- Holds the solenoid that pushes a safety pawl clear, on the back of a lifting column.
- Solenoid: 48 across, about 1 kg, pushing down with 40 N. Its nose is M20 × 1.5 and 10 long, with the plunger coming out through it.
- Support: the top edges of two upright lugs, each 12 thick, with 26 between them. They reach 102 back from the column.
- The solenoid's axis must stand midway between the lugs, 71 behind the column.
- The plunger has to meet the pawl squarely after everything is welded.
- 30 a year.

A flat plate across the two lugs is enough for 40 N. It is 38 wide, so it covers half of each lug's top edge. The other 6 mm is left as a ledge for the fillet weld.

The thickness is 10, the length of the solenoid's nose. The whole thread is used, and nothing stands out below in the pawl's way. The plate is 64 long and ends flush with the lugs. The hole lies 31 from that end, so the 48 mm body is supported fore and aft.

The blank is laser-cut from S355, like the lugs it is welded to. The M20 × 1.5 thread is tapped after welding, so heat can't pull it out of shape.

The model, in CadQuery:

```python
"""Solenoid shelf. The origin is on the solenoid's axis, at the plate's underside; +y points away from the column."""

import cadquery as cq

CHANNEL_W = 154
BACK_T = 12
BACK_Y = CHANNEL_W / 2 + BACK_T
PAWL_Y = 110
PAWL_GAP = 26
PAWL_LUG_T = 12
PAWL_LUG_L = 102
SHELF_T = 10
SOLENOID_SHELF_L = 64
PUSH_ARM = 50
SOLENOID_NOSE = 20
width = PAWL_GAP + PAWL_LUG_T
length = SOLENOID_SHELF_L
arm = PUSH_ARM
thread = SOLENOID_NOSE

plate = (
    cq.Workplane("XY")
    .center(0, BACK_Y + PAWL_LUG_L - PAWL_Y - arm - length / 2)
    .rect(width, length)
    .extrude(SHELF_T)
    .cut(cq.Workplane("XY").circle(thread / 2).extrude(SHELF_T))
)

result = plate
```
